- Carries a small light sensor that checks whether a suction cup has picked up its ball.
- It moves with the cup: 50 mm up and down at 150 mm/s, and 100 mm sideways at 200 mm/s.
- Datum: the lift's axis.
- Above is the lift's yoke, 54 × 20 mm, with two M4 threads 15 mm to each side of the axis. Below is the cup's stem, with a round flange of 40 mm and holes to match. Both are flat, and there is no other free face nearby.
- The sensor weighs 12 g and measures 20 × 12 mm. It hangs with its middle 42 mm from the axis, from two M3 threads 12 mm apart on the line through the yoke's threads.
- Its beam leaves a slanted window, 21 mm below the sensor's top and 37 mm from the axis, and runs down and inward at 31° to the vertical. The stem is 20 mm thick and ends 96.5 mm below the top of its flange. The ball's middle hangs about 112 mm below the same face.
- The cup must stay square to the lift.
- Five a year.

With no free face to screw to, the bracket goes between yoke and stem and shares their two screws. It then has to be flat and even there, or the cup tilts. I cut it by laser from 4 mm sheet of 5052 aluminium, which bends well, and fold one end down into a leg. The bend has an inner radius of 6 mm and starts 49 mm from the axis, 22 mm past the yoke, so the clamped part stays flat.

It is 87 × 22 mm and 106 mm high. One end lies 28 mm from the axis, just past the yoke. At the other, the leg's inner face stands 55 mm from the axis. The leg reaches 102 mm below the top of the stem's flange, so that it covers the whole sensor, which ends at 98 mm, or at 100 mm when it is slid down.

Two 4.5 mm holes at ±15 mm pass the stem's screws. Two upright slots in the leg, 3.4 mm wide, put the sensor's middle 88 mm below the top of the stem's flange, with 2 mm each way for aiming. That leaves 21 mm between its housing and the stem.

The leg is there because a sensor hung flat at 42 mm can't see the ball: its beam meets the side of the stem 66 mm down, 46 mm too high, and reports a ball every time. On the leg's inner face, with its slanted window facing down, the window is 34 mm from the axis and 93 mm down. The beam now runs at 31° to the horizontal and falls another 19 mm to the ball's near side. It arrives 112 mm down, level with the ball's middle and 1.4 mm below the cup's lip.

The ball is 37 mm from the window. With the lift up, the nearest part behind it is over 100 mm away, so the sensor's range is set to 60 mm. At the bottom of the stroke the leg stays 10 mm above the pallet. This isn't the place that the brief gives the sensor, so I ask the lead engineer to move it and its lead in the layout.

Strength is no issue. The bracket weighs 43 g, 24 g more than a flat one. Even in a stop at 10 g, the sensor pulls with only 1.2 N, 23 mm beyond the stem's flange, and the leg with 2.5 N, 37 mm beyond it: about 2 MPa. A sideways stop twists the arm by about as much.

CAD program (build123d, mm):

```python
"""Eye bracket. Lies between the lift's yoke and its stem, and carries the eye that sees a ball on the cup. Its leg points down, along z."""

from collections import namedtuple
from build123d import *

RIGHT, LEFT, BACK, FRONT, UP, DOWN = (Vector(v) for v in ((1, 0, 0), (-1, 0, 0), (0, 1, 0), (0, -1, 0), (0, 0, 1), (0, 0, -1)))
CLEAR = {3: 3.4, 4: 4.5, 5: 5.5, 6: 6.6, 8: 8.4}
Guided = namedtuple("Guided", "bore stroke length width thick guide guide_d rod yoke screw fix rows tool")
SHORT_LIFT = Guided(12, 50, 82, 56, 22, 22, 6, 6, 8, 4, 12, (20, 60), 15)
LUG_PLATE_T = 4
CUP_EYE_LEG, CUP_EYE_DROP, CUP_EYE_AIM = 55, 88, 2  # the leg's inner face from the axis; the eye's middle below the top of the stem's flange, and its play each way
CUP_EYE_BEND = 6  # inner radius, 1.5 times the sheet
CUP_EYE_FIX = [(-6, 0), (6, 0)]


def holes(d, spots, depth, z=0):
    if spots:
        with Locations(*[(x, y, z + depth / 2) for x, y in spots]):
            Cylinder(d / 2, abs(depth), mode=Mode.SUBTRACT)



def folded(xs, width, height, thick, bend):
    """A strip on z = 0 with a leg at its far end, up to that height; bend is the inner radius."""
    near, far = xs
    with BuildSketch(Plane.XZ, mode=Mode.PRIVATE) as sketch:
        Polygon((near, 0), (far, 0), (far, height), (far - thick, height), (far - thick, thick), (near, thick), align=None)
        for x, radius in ((far - thick, bend), (far, bend + thick)):
            fillet([v for v in sketch.vertices() if abs(v.X - x) < 0.01 and v.Y < height / 2], radius)
    extrude(sketch.sketch, width / 2, both=True)


def moved(spots, x, y):
    return [(x + u, y + v) for u, v in spots]


def tool_spots(unit):
    return [(-unit.tool, 0), (unit.tool, 0)]


eye_z = LUG_PLATE_T + CUP_EYE_DROP
with BuildPart() as part:
    folded((-SHORT_LIFT.width / 2, CUP_EYE_LEG + LUG_PLATE_T), SHORT_LIFT.thick, eye_z + CUP_EYE_AIM + 12, LUG_PLATE_T, CUP_EYE_BEND)
    fillet(part.edges().filter_by(Axis.Z).sort_by(Axis.X)[:2], 2)
    fillet(part.edges().filter_by(Axis.X).sort_by(Axis.Z)[-2:], 2)
    holes(CLEAR[4], tool_spots(SHORT_LIFT), LUG_PLATE_T)
    with BuildSketch(Plane((CUP_EYE_LEG, 0, 0), x_dir=UP, z_dir=RIGHT)), Locations(*moved(CUP_EYE_FIX, eye_z, 0)):
        SlotCenterToCenter(2 * CUP_EYE_AIM, CLEAR[3])  # upright, for aiming the beam
    extrude(amount=LUG_PLATE_T, mode=Mode.SUBTRACT)

result = part.part
```
